Between the two wheels on each side of a low carrier, a cover keeps feet out of the gap and shows a 228 x 56 mm sign to people standing nearby. Heights are from the ground, distances from the side wall's outer face and from mid-length. The wall is 10 mm thick, and its top edge, 93 mm up, has a recess 1.5 mm deep and 281 mm long right across it; there the lid's M4 screws pass at 42.5 and 127.5 mm to each side, 5.5 mm inside the face. A sole plate closes the bottom with its upper side 16 mm up, and is screwed into end cheeks by M4 screws 136 mm to each side, 30 mm out. The sign is held by M3 clinch nuts, for 4.2 mm holes, on 218 x 47 mm. The wheels leave 300 mm between them and reach 59.5 mm out. It takes light knocks in a dry hall; 60 are needed a year.

One folded sheet can be cover, sign carrier and its own fixing flange. I use 1.5 mm 5052-H32, laser-cut and folded three times with a 2 mm inside radius. The thickness fills the wall's recess, so the lid lies flat over it.

From the top flange the face leans out at 32 degrees, which turns the sign up towards a standing reader. It is about 70 mm long on the slope, enough for the 56 mm sign. At 34 mm above the ground it turns vertical, 38.9 mm out from the wall and so well inside the wheels. A 16 mm foot turns back in over the sole plate.

The length of 280 mm leaves 10 mm to each wheel. The holes in flange and foot start only about 3 mm from a bend, where folding would pull them oval, so the holes are drilled after folding.

The model, in CadQuery:

```python
"""Skirt: x along the wall from mid-length, y the height above the ground, z outward from the wall's outer face."""

import math
import cadquery as cq

HEIGHT = 98
BELLY = 12
WALL = 10
LID_T = 5
WALL_TOP = HEIGHT - LID_T
LID_EDGE = 5.5
LID_SCREW_X = (-245, -155, -127.5, -42.5, 42.5, 127.5, 155, 245)
SKIRT_L, SKIRT_T, SKIRT_BEND, SKIRT_LEAN = 280, 1.5, 2, 32
SKIRT_TOP_OUT, SKIRT_KNEE, SKIRT_FOOT = 2, 34, 16  # the foot turns inward
SOLE_T, CHEEK_T = 4, 8
SKIRT_OUT = SKIRT_TOP_OUT + (WALL_TOP - SKIRT_KNEE) * math.tan(math.radians(SKIRT_LEAN))
CHEEK_X = (SKIRT_L - CHEEK_T) / 2
SOLE_SCREW_OUT = (10, 30)
SIGN_DOWN = 36
SIGN_PITCH = (218, 47)
CLEARANCE = {2.5: 2.9, 3: 3.4, 4: 4.5, 5: 5.5, 6: 6.6}
CLINCH_HOLE = 4.2

SKIRT_BOTTOM = BELLY + SOLE_T
SKIRT_PATH = [(-WALL, WALL_TOP), (SKIRT_TOP_OUT, WALL_TOP), (SKIRT_OUT, SKIRT_KNEE), (SKIRT_OUT, SKIRT_BOTTOM), (SKIRT_OUT - SKIRT_FOOT, SKIRT_BOTTOM)]  # its outside: z, y
SIGN_PLANE = cq.Plane(
    origin=(0, WALL_TOP, SKIRT_TOP_OUT),
    xDir=(1, 0, 0),
    normal=(0, math.sin(math.radians(SKIRT_LEAN)), math.cos(math.radians(SKIRT_LEAN))),
)


def skirt_inside(gap):
    """The skirt's corners, moved inward by gap."""
    lean = math.radians(SKIRT_LEAN)
    return [(-WALL, WALL_TOP - gap), (SKIRT_TOP_OUT - gap * math.tan((math.pi / 2 - lean) / 2), WALL_TOP - gap),
            (SKIRT_OUT - gap, SKIRT_KNEE - gap * math.tan(lean / 2)), (SKIRT_OUT - gap, SKIRT_BOTTOM + gap), (SKIRT_OUT - SKIRT_FOOT, SKIRT_BOTTOM + gap)]


inside = skirt_inside(SKIRT_T)
skirt = cq.Workplane("ZY").polyline(SKIRT_PATH + inside[::-1]).close().extrude(SKIRT_L / 2, both=True)

# bends
for path, radius in ((inside, SKIRT_BEND), (SKIRT_PATH, SKIRT_BEND + SKIRT_T)):
    for z, y in path[1:-1]:
        skirt = skirt.edges(cq.selectors.NearestToPointSelector((0, y, z))).fillet(radius)

# screw holes to the lid, screw holes to the soles, clinch holes for the sign
lid_holes = (
    cq.Workplane("XZ", origin=(0, WALL_TOP, 0))
    .pushPoints([(x, -LID_EDGE) for x in LID_SCREW_X if abs(x) < SKIRT_L / 2])
    .circle(CLEARANCE[4] / 2)
    .extrude(SKIRT_T)
)
sole_holes = (
    cq.Workplane("XZ", origin=(0, SKIRT_BOTTOM, 0))
    .pushPoints([(side * CHEEK_X, SOLE_SCREW_OUT[1]) for side in (-1, 1)])
    .circle(CLEARANCE[4] / 2)
    .extrude(-SKIRT_T)
)
sign_holes = (
    cq.Workplane(SIGN_PLANE)
    .center(0, -SIGN_DOWN)
    .rarray(*SIGN_PITCH, 2, 2)
    .circle(CLINCH_HOLE / 2)
    .extrude(-SKIRT_T)
)

result = skirt.cut(lid_holes).cut(sole_holes).cut(sign_holes)
```
